The front of a robot vacuum rests on a single swivelling caster, and this is the roller in it. It turns on a fixed steel pin of 2.5 mm, whose axis lies 9 mm above the floor. Measured from the middle of that pin, the pocket round it reaches 9.9 mm to each side and 9.8 mm fore and aft, has upright corners of 4 mm radius, narrows upward by 1° a side, and closes 10 mm above. The roller normally carries around 10 N at some 300 rpm, and 110 N when somebody leans on the robot's nose. It must swing round easily as the robot turns, and put up with grit, hair and damp without oil. One goes in each robot, 100,000 a year.

Nylon runs on a steel pin without oil and stands grit, so roller and bearing are one moulding in PA6.

The pin's height sets the diameter at 18 mm. The roller is 19 mm long, with about 0.4 mm free at each end beside the pin and 0.2 mm higher up, where the pocket narrows. It is a barrel that falls to 14 mm at its ends, for two reasons. It touches the floor near its middle and so swivels with little scrubbing. It also clears the pocket's round corners, which leave only 7.5 mm of half-width beside the roller's ends; a plain 18 mm cylinder would jam there.

The bore is 2.66 mm in the middle and opens to 2.86 mm at both ends, as two core pins meet there. So the pin bears near the middle and not along all 19 mm. Taking 5 mm of length, where the bore falls back by less than 0.03 mm, 110 N over 2.5 x 5 mm gives a mean pressure of about 9 MPa. Moist nylon yields at about 40 MPa, so it carries that too.

Both ends are hollowed out to a 2 mm web in the middle. That saves plastic and shortens cooling.

CAD program (FreeCAD, mm):

```python
"""Caster roller. A barrel, cored from both ends. It is drawn standing on end: the pin's axis is z, and the origin is the roller's middle."""

import FreeCAD as App
import Part
from FreeCAD import Vector

ROLLER_D = 18
ROLLER_L = 19
ROLLER_PIN = 2.5

half, r, bore = ROLLER_L / 2, ROLLER_D / 2, ROLLER_PIN / 2 + 0.08

barrel = Part.Arc(Vector(r - 2, 0, -half), Vector(r, 0, 0), Vector(r - 2, 0, half)).toShape()
core = Part.makePolygon([Vector(x, 0, z) for x, z in [
    (r - 2, half), (r - 3.4, half), (r - 3.5, 1), (3, 1), (2.8, half), (bore + 0.1, half), (bore, 0),
    (bore + 0.1, -half), (2.8, -half), (3, -1), (r - 3.5, -1), (r - 3.4, -half), (r - 2, -half)]])
profile = Part.Face(Part.Wire([barrel] + core.Edges))
roller = profile.revolve(Vector(0, 0, 0), Vector(0, 0, 1), 360)

result = roller
Part.show(result)
```
